Customers plug three M8 sensor cables into a linear slide at its motor end, and this part holds the panel sockets, which face along the slide toward the motor. Each has an 8 mm thread and a nut 10 mm across flats, and reaches 12 mm back behind its panel before its lead bends. The part is carried by a slotted rail on the slide's side: M3 screws enter nuts that slide in a horizontal slot, 29 mm above the machine's surface. There is room for 20 mm outward from the rail's face, and from the machine's surface up to 60 mm. A tug of 50 N on one cable must not bend it. Indoors, 1,000 a year.

An angle is enough: one leg on the rail, the other across it as the panel. I laser cut it from 1.52 mm stainless 304 and bend it once.

The sockets stand one above another at 15 mm pitch, which leaves 3.5 mm between the corners of their nuts. That is too little for the jaw of an open spanner, but a deep 10 mm socket fits over each. Their centres are 10.5 mm from the rail, so the nuts clear it by almost 5 mm. With 7 mm beyond the centres the panel ends at 17.5 mm, inside the room, and is 44 mm high.

A 50 N tug bends the panel's root with 525 N mm. An end socket sits 7 mm from the panel's edge, so I count only a strip 14 mm high: about 97 MPa, less than half of the 205 MPa at which 304 yields. The leg is 37 mm long, with its two screws 19 and 31 mm from the panel's face, so their heads lie behind the sockets' tails and stay reachable. Two screws in one slot also keep the bracket from turning.

The model, in CadQuery:

```python
"""Socket bracket. Its leg lies on the slotted rail at y = 0; the sockets look toward the motor from x = 0.

z = 0 is the middle socket's axis, 24 above the machine's surface.
"""

import cadquery as cq

CLEAR = {2: 2.2, 3: 3.4, 4: 4.5, 5: 5.5}
SLOT_Z = 29
SOCKET_OUT, SOCKET_Z, SOCKET_PITCH = 10.5, 24, 15
SOCKET_HOLE = 8.2
BRACKET_L, BRACKET_T, BRACKET_BEND, BRACKET_R, BRACKET_SCREW_X = 37, 1.52, 1.6, 7, (19, 31)

SOCKETS = [k * SOCKET_PITCH for k in (-1, 0, 1)]

out = SOCKET_OUT + BRACKET_R
bracket = (
    cq.Workplane("XY")
    .polyline([(0, 0), (BRACKET_L, 0), (BRACKET_L, BRACKET_T), (BRACKET_T, BRACKET_T), (BRACKET_T, out), (0, out)])
    .close()
    .extrude(SOCKET_PITCH + BRACKET_R, both=True)
    .edges("|Z and <X and <Y")
    .fillet(BRACKET_BEND + BRACKET_T)
    .edges(cq.selectors.NearestToPointSelector((BRACKET_T, BRACKET_T, 0)))
    .fillet(BRACKET_BEND)
    .edges("(|X and >Y) or (|Y and >X)")
    .fillet(BRACKET_R)
)
screw_holes = (
    cq.Workplane("XZ")
    .pushPoints([(x, SLOT_Z - SOCKET_Z) for x in BRACKET_SCREW_X])
    .circle(CLEAR[3] / 2)
    .extrude(-BRACKET_T)
)
socket_holes = (
    cq.Workplane("YZ")
    .pushPoints([(SOCKET_OUT, z) for z in SOCKETS])
    .circle(SOCKET_HOLE / 2)
    .extrude(BRACKET_T)
)

result = bracket.cut(screw_holes).cut(socket_holes)
```
